A small handwheel on a milling accessory is cranked by a fixed handle that stands out from its face. This part is the handle.

- Handwheel: 64 mm across and 12.5 mm thick at the rim, with a plain 6 mm through hole 25 mm from its axis.
- At its lowest, the hole's axis passes 13 mm above the machine's table.
- Hand force: up to 40 N sideways, anywhere along the handle, at up to 120 turns a minute.
- It must not work loose, and needs no removal in service.
- Held between thumb and finger, with oily hands.
- 1,500 a year.

The handle passes close over the machine's table, so it has to be slim. At 7 mm across it clears the table by 9.5 mm, and 32 mm of length gives thumb and two fingers a hold.

The root is a 6.03 mm shank pressed into the 6 mm hole. The 0.03 mm of interference needs no thread or screw that could loosen. The shank is 9 mm long, so it ends inside the 12.5 mm rim, and the step up to 7 mm stops it at the right depth.

With 40 N at the far end, the shank sees 40 × 32 / 21.2 = 60 MPa. Free-cutting steel carries that easily and turns quickly from bar. Both ends have 0.5 mm chamfers, one to start the press fit, the other for the fingers. The surface is blackened against rust.

CAD program (OpenSCAD, mm):

```openscad
// Long peg.

$fn = 96;

PRESS = 0.03;
EDGE = 0.5;
PEG_D = 7;
PEG_SHANK = 6;
PEG_IN = 9;
PEG_LONG = 32;
length = PEG_LONG;
shank = PEG_SHANK + PRESS;

module peg() {
    rotate_extrude()
        polygon([
            [0, -PEG_IN],
            [shank / 2 - EDGE, -PEG_IN],
            [shank / 2, -PEG_IN + EDGE],
            [shank / 2, 0],
            [PEG_D / 2, 0],
            [PEG_D / 2, length - EDGE],
            [PEG_D / 2 - EDGE, length],
            [0, length]
        ]);
}

peg();
```
